- One of two feet under a welding positioner. It carries an upright side plate and is anchored to the floor.
- Datum: the tilt axis, 305 mm above the floor; x runs forward.
- The side plate is 10 mm thick. Its lower edge is 50 mm above the floor and runs from x = -280 to x = 60, along the foot's middle.
- Two M12 floor anchors, at x = 294 and x = -323, tightened from above with a socket.
- Over the rear anchor hangs the motor cover, open below, its rim 106 mm above the floor there. On one of the two feet the flexible supply conduit, 28.5 mm thick, also crosses over that anchor.
- Load: 2 kN down through the side plate. An uneven floor may bear only at the front end, about x = 312.
- Surroundings: damp floors, weld spatter, boots.
- 120 a year.

The foot has to be 50 mm high, weldable along its top and open above its anchors. Square S235 tube, 50 x 50 x 3, does this with two saw cuts and two drilled holes.

If only the front end bears, 2 kN at 252 mm from the plate gives 504 N m. On a section modulus of about 8 cm3 that is some 63 MPa, well below the steel's 235.

Both ends are cut at 45 degrees with the long side down, 660 mm over all. The top wall starts 50 mm in from each tip, while the anchor holes lie 18 and 25 mm in, so the tube leaves both open to a socket. It drops straight onto the front one. At the rear a short socket on a ratchet, its top some 80 mm above the floor, goes in from behind, under the cover's 106; where the conduit crosses, it is first pushed aside. The holes are 14 mm for M12 and go through the lower wall only. The slant also leaves no square end at ankle height.

The part in FreeCAD (millimetres):

```python
"""Rail. x = 0 lies under the tilt axis; z = 0 is the floor, 305 below that axis."""

import FreeCAD as App
import Part
from FreeCAD import Vector

RAIL, RAIL_WALL, RAIL_R = 50, 3, 4
RAIL_L = 660
RAIL_FRONT = 312
ANCHOR_D, ANCHOR_FRONT, ANCHOR_REAR = 14, 18, 25  # for M12 floor anchors, from the ends
ANCHORS = [(RAIL_FRONT - ANCHOR_FRONT, 0), (RAIL_FRONT - RAIL_L + ANCHOR_REAR, 0)]

rear = RAIL_FRONT - RAIL_L


def rounded_bar(size, radius):
    bar = Part.makeBox(RAIL_L, size, size, Vector(rear, -size / 2, (RAIL - size) / 2))
    return bar.makeFillet(radius, [e for e in bar.Edges if e.BoundBox.XLength > RAIL_L / 2])


rail = rounded_bar(RAIL, RAIL_R).cut(rounded_bar(RAIL - 2 * RAIL_WALL, RAIL_R - RAIL_WALL))

# both ends are cut at 45 degrees
points = [(rear, 0), (RAIL_FRONT, 0), (RAIL_FRONT - RAIL, RAIL), (rear + RAIL, RAIL)]
outline = Part.makePolygon([Vector(x, -RAIL, z) for x, z in points + points[:1]])
rail = rail.common(Part.Face(outline).extrude(Vector(0, 2 * RAIL, 0)))

for x, y in ANCHORS:
    rail = rail.cut(Part.makeCylinder(ANCHOR_D / 2, RAIL_WALL + 2, Vector(x, y, -1)))

result = rail.removeSplitter()
Part.show(result)
```
